Design the body at the end of a palletizing robot's arm. Datum is the wrist pivot: x forward, y up, z right.

- Arm end: 142 mm round, 176 wide, carried on two 75 mm shafts that enter from outside. Their flanges seat at z = ±150, each with six M8 on 97 mm.
- Levelling rod: 45 mm pin at x 440, y 345, in a boss from z = −140 to −75, its flange held at −75 by four M8 on 70 mm; up to 15 kN.
- Tool reducer: vertical axis at x 250, seat at y −195, 184 mm spigot, twelve M8 on 204 mm. Up its middle, to y −102, comes a hollow 60 mm sleeve that turns with the tool, in a shaft seal 80 mm across and 8 mm wide.
- Its motor: upright, 112 mm to the right, 110 mm spigot, four M8 on 145 mm. The gear between them is 164 mm across and runs in grease.
- In front: six air unions for 20.5 mm holes and a round 24-pole socket (36 mm hole, four M4 on a 36 mm square), which pallets may knock.

It carries 160 kg, at up to 8 m/s² sideways. Every kilogram here loads the whole arm. 400 a year.

Weight decides the material: aluminium A356, sand-cast and tempered to T6. The shape is hollow and branched, which rules out milling from solid at 400 a year.

The rod pulls on the left, so a 30 mm plate there, from z = −128 to −98, joins pivot, pin boss and gear case directly. The boss straddles it. A second ear on the right completes the fork, and its inner faces at z = ±94 leave 6 mm beside the arm's end.

The reducer hangs under a closed case whose 172 mm chamber clears the gear by 4 mm and holds the grease. The motor stands on the same deck, at y = −105, and the housing's own bores keep the gears 112 mm apart. A tapered front rib ties case and plate.

In front a 24 mm wall takes unions and socket, inside a raised rim 14 mm high that shields their roots from sideways knocks. Bores and seats have stock and are cut on the gantry mill.

The model, in CadQuery:

```python
"""Wrist housing."""

import math
import cadquery as cq


def pos(x, y, z=0):
    return cq.Location(cq.Vector(x, y, z))


def turn(axis, angle):
    return cq.Location(cq.Vector(0, 0, 0), cq.Vector(*axis), angle)


TOOL = (250, -300)
TOP_PIN = (440, 345)
STOCK = 3
DRAFT = math.tan(math.radians(1.5))
END_MILL = 15.875
PITCH = {3: 0.5, 4: 0.7, 5: 0.8, 6: 1, 8: 1.25, 10: 1.5, 12: 1.75, 16: 2, 20: 2.5}
CRUSH = 2.1
FLIP = turn((1, 0, 0), 180)
UP = turn((1, 0, 0), -90)
DOWN = turn((1, 0, 0), 90)
AHEAD = turn((0, 1, 0), 90)


def polar(r, angle):
    return r * math.cos(math.radians(angle)), r * math.sin(math.radians(angle))


def ring(count, circle, start=0):
    return [pos(*polar(circle / 2, start + 360 * k / count)) for k in range(count)]


def corners(dx, dy):
    return [pos(i * dx / 2, j * dy / 2) for i, j in ((-1, -1), (1, -1), (1, 1), (-1, 1))]


def on(seat, places, z=0):
    return [seat * pos(0, 0, z) * place for place in places]


USER_BORE = 36
USER_SCREWS = corners(36, 36)
PORT_HOLE = 20.5
SMALL = {"spigot": 110, "circle": 145, "screw": 8, "shaft": 22, "reach": 58}
SPIGOT = 5
T_CASE = [(94, 9), (94, 13), (111, 13), (111, 77), (92, 77), (92, 83)]
T_CASE_BOLTS = ring(12, 204, 15)
T_STAGE = {"module": 2, "pinion": 32, "wheel": 80}


def centres(stage):
    return stage["module"] * (stage["pinion"] + stage["wheel"]) / 2


ROD_SEAL = (45, 62, 8)
ARM_SEAL = (75, 95, 10)
# a flanged pin in a boss, and a rod's eye on two bearings
ROD_PIVOT = {"seal": ROD_SEAL, "boss": 65, "pin_screws": ring(4, 70, 45), "eye": 98, "wide": 56}  # a levelling rod's 15 kN give 45 MPa at the pin's fillet
GAP = 2
FORK_IN = 94
FORK_OUT = 150
STUB_HOLES = ring(12, 97)
STUB_SCREWS = STUB_HOLES[::2]
TOP_Z = -170
EYE_OFF = ROD_PIVOT["wide"] / 2 + GAP
FORK_R = 74
WRIST_SIDE, WRIST_WALL, WRIST_FRONT, WRIST_BOTTOM, T_PAD = -128, 30, 381, -195, -105
WRIST = [(0, 0, 78), (132, -168, 24), (WRIST_FRONT - 14, -180, 12), (WRIST_FRONT - 2, -14, -60), (404, 150, 40), (444, 265, -60), (*TOP_PIN, 48), (345, 275, -80), (72, 78, -60)]
WRIST_EAR = [(0, 0, 68), (140, -168, 22), (164, -130, 12), (120, -70, -60)]
WRIST_CASE = [(135, -106, 20), (WRIST_FRONT - 20, -106, 20), (WRIST_FRONT - 30, 115, 30), (295, 160, 26), (205, 160, 26), (135, 118, 20)]
WRIST_RIB = [(-150, -380, -350, -120, 140, 7), (-10, -380, -350, -120, 140, 7), (140, -441, -400, -120, 10, 7), (250, -441, -392, -120, -58, 7), (330, -466, -410, -120, -80, 7)]  # up, then back
WRIST_COVER_AT = pos(298, 117, WRIST_SIDE) * FLIP
WRIST_COVER_SCREWS = corners(38, 64)
WRIST_FACE = pos(WRIST_FRONT - 2, 0) * AHEAD
WRIST_PORTS = [pos(x, y) for x in (42, 76) for y in (-22, -53, -84)]
WRIST_SOCKET = pos(-8, -53)
WRIST_PAD, WRIST_PAD_AT, WRIST_PANEL, WRIST_RIM = (132, 94), pos(30, -53), 24, (12, 14)  # a raised rim, 10 wide, guards socket and ports: its reach beyond the pad, and its height
WRIST_WINDOW, WRIST_WINDOW_AT = (70, 44), pos(-15, 36)
WRIST_SPOT, WRIST_TAB = (149, 11), turn((0, 0, 1), 240) * pos(FORK_R + 4, 0)  # the tab carries the pivot's zero mark
WRIST_CLIP = pos(150, T_PAD, -23) * UP * turn((0, 0, 1), 90)
WRIST_DATUM = pos(TOOL[0], (T_PAD + WRIST_BOTTOM) / 2, 187)
WRIST_POCKETS = [(pos(160, -112), 44), (pos(338, -112), 44), (pos(146, 86), 34), (pos(348, 92), 34)]
T_MOTOR = pos(TOOL[0], T_PAD, centres(T_STAGE)) * UP * turn((0, 0, 1), 180)
T_GREASE = [pos(TOOL[0] + x, T_PAD, -55) * UP for x in (-45, 45)]
T_CHAMBER, T_SLEEVE, T_SEAL = 172, (60, 52), (60, 80, 8)
STAY_ARM, STAY_SCREWS = 64, [pos(0, y) for y in (-14, 14)]
STAY_PAD = pos(TOOL[0] - STAY_ARM, T_PAD + 6) * UP
TOOLING_D = 8.5
TOOLING = {"Wrist housing": [pos(105, 45), pos(350, 220), pos(310, -70)], "Wrist deck": [at for at, _ in WRIST_POCKETS[:3]]}


def belt(circles, inset, z):
    """The outline that runs anticlockwise round circles (x, y, r); a negative r rounds a hollow corner at (x, y)."""
    normals = [math.atan2(b[1] - a[1], b[0] - a[0]) - math.acos((max(a[2], 0) - max(b[2], 0)) / math.dist(a[:2], b[:2])) for a, b in zip(circles, circles[1:] + circles[:1])]
    pulleys = []
    for (x, y, r), a, b in zip(circles, normals[-1:] + normals, normals):
        out = -r / (1 + math.cos(a - b)) if r < 0 else 0
        pulleys.append((x + out * (math.cos(a) + math.cos(b)), y + out * (math.sin(a) + math.sin(b)), r - inset))
    pairs = zip(pulleys, pulleys[1:] + pulleys[:1])

    def rim(circle, angle):
        return circle[0] + circle[2] * math.cos(angle), circle[1] + circle[2] * math.sin(angle)

    outline = cq.Workplane("XY", origin=(0, 0, z)).moveTo(*rim(pulleys[0], normals[-1]))
    for k, (a, b) in enumerate(pairs):
        way = math.copysign(1, a[2])
        wrap = way * (way * (normals[k] - normals[k - 1]) % math.tau)
        outline = outline.threePointArc(rim(a, normals[k - 1] + wrap / 2), rim(a, normals[k])).lineTo(*rim(b, normals[k]))
    return outline.wire().val()


def slab(circles, z0, z1, edge):
    """A cast plate with draft from its parting and rounded edges."""
    parting = (z0 + z1) / 2
    plate = cq.Solid.makeLoft([belt(circles, DRAFT * abs(z - parting), z) for z in (z0, parting, z1)], True)
    return cq.Workplane(obj=plate).faces("<Z or >Z").edges().fillet(edge).val()


def boss(xy, d, z0, z1, parting=None, edge=2):
    """A round cast boss, d across at its parting."""
    parting = (z0 + z1) / 2 if parting is None else parting
    half = [(0, z0), *[(d / 2 - DRAFT * abs(z - parting), z) for z in sorted({z0, parting, z1})], (0, z1)]
    return (
        cq.Workplane("XZ", origin=(*xy, 0))
        .polyline(half)
        .close()
        .revolve(360, (0, 0, 0), (0, 1, 0))
        .edges("%CIRCLE")
        .filter(lambda e: abs(e.Center().z - parting) > 0.01)
        .fillet(edge)
        .val()
    )


def turned(profile, at):
    """A solid of revolution from its half section (r, z)."""
    return cq.Workplane("XZ").polyline(profile).close().revolve(360, (0, 0, 0), (0, 1, 0)).val().moved(at)


def rod(d, z0, z1, at):
    return turned([(0, z0), (d / 2, z0), (d / 2, z1), (0, z1)], at)


def block(size, z0, z1, at, r):
    return cq.Workplane("XY", origin=(0, 0, z0)).rect(*size).extrude(z1 - z0).edges("|Z").fillet(r).val().moved(at)


def section(x, y0, y1, z0, z1, r, parting):
    """A box section across X with round corners, drafted both ways from the parting."""
    low, high = DRAFT * (parting - z0), DRAFT * (z1 - parting)
    points = [(y0, parting), (y0 + low, z0), (y1 - low, z0), (y1, parting), (y1 - high, z1), (y0 + high, z1)]
    box = cq.Wire.makePolygon([cq.Vector(x, y, z) for y, z in points], close=True)
    return box.fillet2D(r, [v for v in box.Vertices() if abs(v.Z - parting) > 0.01])


def limb(rows, parting, at):
    """A body through rows."""
    return cq.Solid.makeLoft([section(*row, parting) for row in rows], True).moved(at)


def faced(seat, d, depth=STOCK):
    return rod(d, 0, depth + 1, seat)


def bored(seat, d, depth, lead=0.8):
    r = d / 2
    return turned([(0, -depth), (r, -depth), (r, -lead), (r + lead, 0), (0, 0)], seat)


def drilled(seats, d, depth):
    return [rod(d, -depth, 0, seat) for seat in seats]


def tapped(seats, m, depth):
    r, pilot, deep = m / 2, round(m - PITCH[m] + 0.01, 1) / 2, depth + 3 * PITCH[m]
    return [turned([(0, -deep), (pilot, -deep), (pilot, -depth), (r, -depth), (r, 0), (0, 0)], seat) for seat in seats]


def sunk(seats, d, depth):
    """Spot faces and counterbores: the seat is their floor."""
    return [rod(d, 0, depth + 1, seat) for seat in seats]


def machine(body, tools):
    """Takes the features out of the piece."""
    return body.newObject([body.val().cut(*tools).clean()])


def pinion_room(seat, motor, stage):
    r, floor = stage["module"] * (stage["pinion"] / 2 + 1) + 5, -motor["reach"] - 4
    neck = motor["shaft"] / 2 + 11
    return turned([(0, floor - 15), (neck, floor - 15), (neck, floor), (r, floor), (r, 10), (0, 10)], seat)


PIN_Z = TOP_Z + EYE_OFF
WRIST_PIN = pos(*TOP_PIN, PIN_Z) * FLIP


def wrist_housing_body():
    axis = pos(TOOL[0], 0) * UP
    wrist = (
        cq.Workplane(obj=slab(WRIST, WRIST_SIDE, WRIST_SIDE + WRIST_WALL, 9))
        .union(slab(WRIST_EAR, FORK_IN + 2, FORK_IN + 38, 8))
        .union(slab(WRIST_CASE, -T_PAD - STOCK, -WRIST_BOTTOM - 2, 3).moved(DOWN))
        .union(rod(2 * T_CASE[2][0] + 6, WRIST_BOTTOM - STOCK, WRIST_BOTTOM + 10, axis))
        .union(rod(50, -6, STOCK, WRIST_DATUM))
        .union(limb(WRIST_RIB, -100, turn((0, 0, 1), 90)))
        .union(boss((0, 0), 2 * FORK_R - 6, -FORK_OUT - STOCK, -FORK_IN, edge=4))
        .union(boss((0, 0), 2 * FORK_R - 2, FORK_IN, FORK_OUT + STOCK, edge=4))
        .union(boss(TOP_PIN, ROD_PIVOT["eye"] + 8, PIN_Z - STOCK, PIN_Z + ROD_PIVOT["boss"] + STOCK, edge=3))
        .union(boss(WRIST_SPOT, 28, WRIST_SIDE - 3, WRIST_SIDE + 5, WRIST_SIDE + 5))
        .union(block((30, 24), 6 - FORK_OUT, WRIST_SIDE + 12, WRIST_TAB, 4))
        .union(block((26, 52), -8, STOCK, STAY_PAD, 8))
        .cut(block(WRIST_WINDOW, -40, 50, WRIST_FACE * WRIST_WINDOW_AT, 20))
        .union(block(WRIST_PAD, -22, 3, WRIST_FACE * WRIST_PAD_AT, 8))
        .union(block([side + 2 * WRIST_RIM[0] for side in WRIST_PAD], -6, WRIST_RIM[1], WRIST_FACE * WRIST_PAD_AT, 12))
        .cut(block((WRIST_PAD[0] + 4, WRIST_PAD[1] + 4), 0, WRIST_RIM[1] + 1, WRIST_FACE * WRIST_PAD_AT, 5))
        .cut(rod(USER_BORE, -WRIST_PANEL - 1, 1, WRIST_FACE * WRIST_SOCKET))
        .cut(turned([(0, WRIST_BOTTOM - 10), (T_CHAMBER / 2 + 2, WRIST_BOTTOM - 10), (T_CHAMBER / 2, T_PAD - 30), (T_SLEEVE[0] / 2 + 4, T_PAD - 30),
                     (T_SLEEVE[0] / 2 + 4, T_PAD + 10), (0, T_PAD + 10)], axis))
        .cut(block((WRIST_PAD[0] - 4, WRIST_PAD[1]), -45, -WRIST_PANEL, WRIST_FACE * WRIST_PAD_AT, 8))
        .cut(block((26, 46), -40, 5, WRIST_COVER_AT, 12))
        .cut(pinion_room(T_MOTOR, SMALL, T_STAGE))
    )
    pockets = [rod(d, WRIST_BOTTOM, T_PAD - 26, UP * at) for at, d in WRIST_POCKETS]
    return machine(wrist, pockets + [rod(16, T_PAD - 6, T_PAD + 4, UP * at) for at in TOOLING["Wrist deck"]])


under, deck = pos(TOOL[0], WRIST_BOTTOM) * DOWN, pos(TOOL[0], T_PAD) * UP
fork = [pos(0, 0, FORK_OUT), pos(0, 0, -FORK_OUT) * FLIP]
pin_back = WRIST_PIN * pos(0, 0, -ROD_PIVOT["boss"]) * FLIP

faces = [faced(seat, 2 * FORK_R + 6) for seat in fork]
faces += [faced(WRIST_DATUM, 56, STOCK + 1), faced(WRIST_PIN, ROD_PIVOT["eye"] + 12), faced(pin_back, ROD_PIVOT["eye"] + 12, 3 * STOCK)]
faces += [faced(under, 2 * T_CASE[2][0] + 10), faced(deck, T_SEAL[1] + 12), faced(T_MOTOR, SMALL["circle"] + 42)]

bores = [bored(seat, ARM_SEAL[0], FORK_OUT - FORK_IN + 1) for seat in fork]
bores += [bored(pin_back, ROD_PIVOT["seal"][0], ROD_PIVOT["boss"] + 1), bored(under, 2 * T_CASE[4][0], 7)]
bores += [bored(deck, T_SEAL[1], T_SEAL[2] + 0.5), bored(T_MOTOR, SMALL["spigot"], SPIGOT + 1, CRUSH)]

drills = drilled(on(pos(0, 0), TOOLING["Wrist housing"], WRIST_SIDE + WRIST_WALL), TOOLING_D, WRIST_WALL + 1)
drills += drilled([at * FLIP for at in on(UP, TOOLING["Wrist deck"], T_PAD - 26)], TOOLING_D, 21)
drills += drilled(on(WRIST_FACE, WRIST_PORTS), PORT_HOLE, WRIST_PANEL + 1)

taps = [tap for seat in fork for tap in tapped(on(seat, STUB_SCREWS), 8, 20)]
taps += tapped(on(pin_back, ROD_PIVOT["pin_screws"]), 8, 20) + tapped(on(WRIST_COVER_AT, WRIST_COVER_SCREWS), 6, 14)
taps += tapped(on(under, T_CASE_BOLTS), 8, 18) + tapped(on(T_MOTOR, ring(4, SMALL["circle"], 45)), SMALL["screw"], 2 * SMALL["screw"] + 4)
taps += tapped(T_GREASE, 8, 34) + tapped([WRIST_CLIP, *on(STAY_PAD, STAY_SCREWS)], 6, 16)
taps += tapped(on(WRIST_FACE * WRIST_SOCKET, USER_SCREWS), 4, 10)

wrist = machine(wrist_housing_body(), faces)
wrist = wrist.cut(block((30, 56), 0, STOCK + 1, STAY_PAD, END_MILL / 2))
wrist = machine(wrist, bores)
wrist = machine(wrist, sunk([*T_GREASE, WRIST_CLIP], 20, STOCK))
wrist = machine(wrist, drills)
wrist = machine(wrist, taps)

result = wrist
```
